On top of a robot's controller sits a small tipping bed. I need the base that carries its hinges, its lifting servo and its front rest. Zero is midway between the controller's two front bosses, on their tops; x is left, y rearward.

- Bosses: M4 threads at (±22.5, 0) and (±22.5, 64). The roof between them is 1 mm lower and 60 mm wide.
- Hinge brackets: M3 threads at (±22.5, 72) and (±22.5, 83).
- Servo cradle: M3 threads at (8, 16) and (-10, 33.5).
- Rest: M2 threads at (±2.5, -2).

These all stand on the base and are screwed from below before it is mounted. The servo's lead comes out of the roof at (-6, 52), through a 10 mm hole.

The servo pushes the bed with up to 124 N: it stalls at 0.45 N m, and with the bed down the push passes 3.63 mm from its axis. That pulls cradle and hinges apart, 12 mm above the base. 2,000 a year.

All neighbours stand on one level, so the base is a flat plate, cut by laser without a fold. It is 2.5 mm 5052-H32, for the reason that the sum below shows. It measures 53 × 99 mm, inside the roof's width; its sides and rear edge lie 4 mm outside the outermost screws.

The bosses hold it 1 mm above the roof. That gap takes flat screw heads of 0.9 mm, so the screws can come from below through clearance holes, and the threads stay in the brackets. They are M3 × 5 for the hinges, M3 × 4 for the cradle and M2 × 5 for the rest, each 1 mm longer than 1.5 mm sheet would need. M4 × 6 screws from above hold the base, with 3.5 mm in the bosses' threads. The bed and its drive stand 1 mm higher than on 1.5 mm sheet, but they rise together, so nothing changes between them.

The weakest place is beside the lead's window, 26 × 18 mm, which lies between cradle and hinges and leaves 13.5 mm of width on each side. The push passes 13.25 mm above the middle of the sheet, which gives 124 × 13.25 = 1,643 N mm. If one side takes it all, it bends at 1,643 / (13.5 × 2.5² / 6) = 117 MPa, and the pull adds 124 / (13.5 × 2.5) = 4 MPa. The sheet yields at 160 to 195 MPa, so it springs back. A 1.5 mm plate with vent slots beside the window, which leave 8.5 mm a side, would see 124 × 12.75 / (8.5 × 1.5² / 6) = 496 MPa on one side, or 248 MPa with both sides sharing, and would stay bent. Slots just ahead of the window would also narrow the way into each side, and the brief needs none, so the plate has no slots. The window is much wider than the lead, so the lead's plug passes easily. The front corners are cut off, and the rear edge is notched between the hinges.

The model, in FreeCAD:

```python
"""Bed plate. z = 0 is the bosses' tops; y is 16 more than in the brief, so the front bosses are at y = 16."""

import math
import FreeCAD as App
import Part
from FreeCAD import Vector

SIDES = (1, -1)  # left, right
SHEET = 2.5  # 1.5 would stay bent beside the window
M2_CLEAR, M3_CLEAR, M4_CLEAR = 2.2, 3.4, 4.5
CASE_Y = 48
ROOF_SCREWS = [(22.5 * a, 32 * b) for a in SIDES for b in SIDES]
PLATE_HALF = 26.5
PLATE_FRONT = 4
PLATE_REAR = 103
HINGE = Vector(93.5, 125, 0)
HINGE_SCREW_X = 22.5
HINGE_SCREW_DY = 5.5
HINGE_SCREWS = [(a * HINGE_SCREW_X, HINGE.x + b * HINGE_SCREW_DY) for a in SIDES for b in SIDES]
LIFT = Vector(49.5, 125, 0)
CRADLE_SCREWS, REST_SCREWS = [(8, 32), (-10, LIFT.x)], [(2.5, 14), (-2.5, 14)]


def outline(*corners):
    """A face through corners (u, v, radius)."""
    points, turns = [Vector(c[0], c[1], 0) for c in corners], []
    for k, (corner, p) in enumerate(zip(corners, points)):
        radius = corner[2]
        back = (points[k - 1] - p).normalize()
        on = (points[(k + 1) % len(points)] - p).normalize()
        half = back.getAngle(on) / 2
        setback = radius / math.tan(half)
        middle = (back + on).normalize() * (radius * (1 / math.sin(half) - 1))
        turns.append((p + back * setback, p + middle, p + on * setback))
    edges = []
    for turn, following in zip(turns, turns[1:] + turns[:1]):
        edges.append(Part.Arc(*turn).toShape())
        edges.append(Part.LineSegment(turn[-1], following[0]).toShape())
    return Part.Face(Part.Wire(edges))


def mirrored(*corners):
    """An outline that is symmetric about u = 0, from its half at +u."""
    return outline(*corners, *[(-c[0], *c[1:]) for c in corners[::-1]])


def rect(u0, v0, u1, v1, radius):
    return outline((u0, v0, radius), (u1, v0, radius), (u1, v1, radius), (u0, v1, radius))


def discs(d, centres):
    return [Part.makeCylinder(d / 2, SHEET, Vector(x, y, 0)) for x, y in centres]


up = Vector(0, 0, SHEET)
plate = mirrored((PLATE_HALF - 12, PLATE_FRONT, 2), (PLATE_HALF, PLATE_FRONT + 9, 2), (PLATE_HALF, PLATE_REAR, 1.5), (14, PLATE_REAR, 1.5), (14, 88, 3)).extrude(up)
cuts = discs(M4_CLEAR, [(x, CASE_Y + y) for x, y in ROOF_SCREWS])
cuts += discs(M3_CLEAR, CRADLE_SCREWS + HINGE_SCREWS)
cuts += discs(M2_CLEAR, REST_SCREWS)
cuts.append(rect(-13, 58, 13, 76, 4).extrude(up))  # for the servo's lead; the sides carry its push, so they stay whole

result = plate.cut(cuts)
Part.show(result)
```
